In the base of a mobile robot, a tray of switchgear slides out forwards above the computer. One of these parts on each side carries the tray and closes the gap to the frame, so that cooling air stays underneath. Below, x runs forward from the wheel axle and y outward from the robot's middle.

- Tray: 6 mm aluminium, x = 92 to 320, edge at y = 128. An M4 screw at x = 308, y = 119 holds it.
- Frame: steel wall with its inner face at y = 155.
- Screw tips on the tray's underside reach out to y = 120 behind x = 260. The part must stay clear of them.
- A socket screw lies below at x = 205, y = 124. Its 8 mm key must reach it from above when the tray is out.
- Load: half of a 3 kg tray.
- Needed: 120 a year, preferably one shape for both sides.

The wall is steel, so a flat plate of S235 can be welded straight to it, and laser cutting gives the whole outline. Being flat, the same plate turned over serves the other side. It runs the tray's full 228 mm, which closes the air gap.

The inner edge lies at y = 121. That puts 7 mm under the tray and stays 1 mm outside the screw tips. Only at the front, past those tips, does the plate widen to y = 110, to make a lug round the M4 thread. The tips cross this lug as the tray slides out. They belong to 8 mm screws through 2 mm feet and the 6 mm tray, so they end flush or up to 0.3 mm proud, and the tray has to be lifted by a millimetre on its way. At 6 mm thick the lug gives its M4 thread 1.5 diameters.

A 14 mm hole over the socket screw lets the key through. It breaks out of the inner edge and so becomes a notch, which does no harm at 15 N of load. The notch reaches 3 mm beyond the tray's edge and leaves 24 mm² open to the air, 0.4% of the gap that the plate closes. The thread is tapped before welding and masked when the frame is coated.

The part in OpenSCAD (millimetres):

```openscad
// Panel rail. It lies outside the tips of the switchgear's screws, and has a lug at the front for the panel's.

$fn = 96;

WALL_Y = 155;
BAY_X = 205;
BALLAST_BOLT_Y = 124;
PANEL_X = [92, 320];
PANEL_T = 6;
PANEL_SCREWS = [[308, -119], [308, 119]];
RAIL_Y = 121;
CORNER_R = 4;
eps = 0.01;

rear = PANEL_X[0];
front = PANEL_X[1];
x = PANEL_SCREWS[1][0];
y = PANEL_SCREWS[1][1];

// Rounded along the front edge, square where it meets the wall.
module outline() {
    spare = 2 * CORNER_R;
    difference() {
        offset(r = CORNER_R) offset(delta = -CORNER_R)
            offset(r = -CORNER_R) offset(delta = CORNER_R)
                polygon([
                    [rear, WALL_Y + spare],
                    [rear, RAIL_Y],
                    [x - 20, RAIL_Y],
                    [x - 9, y - 9],
                    [front, y - 9],
                    [front, WALL_Y + spare]
                ]);
        translate([rear - 1, WALL_Y])
            square([front - rear + 2, spare + 1]);
    }
}

// A hole through the panel's thickness.
module drill(place, d) {
    translate(place)
        cylinder(d = d, h = PANEL_T + 2 * eps, center = true);
}

difference() {
    linear_extrude(height = PANEL_T, center = true) outline();
    drill([x, y], 4);
    drill([BAY_X, BALLAST_BOLT_Y], 14);  // for the driver
}
```
